Twelve of these back up the glue that holds a stack of foam and laminate on the front of an aircraft antenna, so 480 are needed a year. The panel is 60 mm thick: 37 mm of aluminium at the back, then the stack. Its edge has pairs of M2.5 threads, 7 and 19 mm from the back face. The front sheet ends 1 mm inside the edge. The stack weighs under 1 kg and may see 6 g, which is about 5 N for each clip if the glue lets go. Metal in front of the panel blocks the signal, so it should cover as little as possible. The air is damp at times.

The load is only 5 N, so the clip can be a narrow strap: 1 mm stainless 304, 8 mm wide, that runs up the panel's edge and hooks over its face. The hook reaches 6 mm in, of which 5 mm lies on the sheet. Twelve hooks of 8 x 6 mm cover 576 mm2, or 0.6 % of a 450 x 200 mm face. At the hook's root, 5 N at 6 mm gives 30 / (8 x 1^2 / 6) = 23 MPa.

Two 2.9 mm holes take the screws, and two screws keep the strap from turning. It starts 1 mm short of the panel's back.

The blank is cut by laser and bent once on the brake, with an inner radius of one thickness. At 480 a year that is quick enough without a die.

The model, in build123d:

```python
"""Edge clip. A strap that hooks over the panel's front sheet; its bend has an inner radius of one thickness. y runs forward from the panel's back face, and z outward from its edge."""

from build123d import *

CLEAR = {2: 2.4, 2.5: 2.9, 3: 3.4, 4: 4.5, 5: 5.5, 6: 6.6}


def grid(xs, ys):
    return [(x, y) for y in ys for x in xs]


FEED_THICK, GUIDE_THICK, SLOT_THICK, DARK_THICK, PALE_THICK, FACE_THICK = 30, 6, 1, 10, 5, 1
GUIDE_Z = FEED_THICK
SLOT_Z = GUIDE_Z + GUIDE_THICK
DARK_Z = SLOT_Z + SLOT_THICK
INNER_FACE_Z = DARK_Z + DARK_THICK
MIDDLE_Z = INNER_FACE_Z + FACE_THICK + PALE_THICK
FACE_Z = MIDDLE_Z + FACE_THICK + PALE_THICK
PANEL_THICK = FACE_Z + FACE_THICK
CLIP_SCREW_Z = (7, 19)
CLIP_WIDTH, CLIP_THICK, CLIP_HOOK, CLIP_START = 8, 1, 6, 1
DOWN = (Align.CENTER, Align.CENTER, Align.MAX)


def on_top(points, z):
    return [Pos(x, y, z) for x, y in points]


def drilled(places, d, depth):
    with Locations(*places):
        Cylinder(d / 2, depth, align=DOWN, mode=Mode.SUBTRACT)


def outline(corners, radius=0):
    """A face through corners (x, y), or (x, y, radius) where a corner has a radius of its own."""
    face = Face(Wire.make_polygon([c[:2] for c in corners]))
    for corner in corners:
        if r := corner[2] if len(corner) > 2 else radius:
            face = face.fillet_2d(r, [face.vertices().sort_by_distance(corner[:2])[0]])
    return face if face.normal_at().Z > 0 else -face


t = CLIP_THICK
side = [(CLIP_START, 0), (PANEL_THICK, 0, t), (PANEL_THICK, -CLIP_HOOK), (PANEL_THICK + t, -CLIP_HOOK), (PANEL_THICK + t, t, 2 * t), (CLIP_START, t)]
with BuildPart() as clip:
    extrude(Plane.YZ * outline(side), CLIP_WIDTH / 2, both=True)
    drilled(on_top(grid([0], CLIP_SCREW_Z), t), CLEAR[2.5], t)

result = clip.part
```
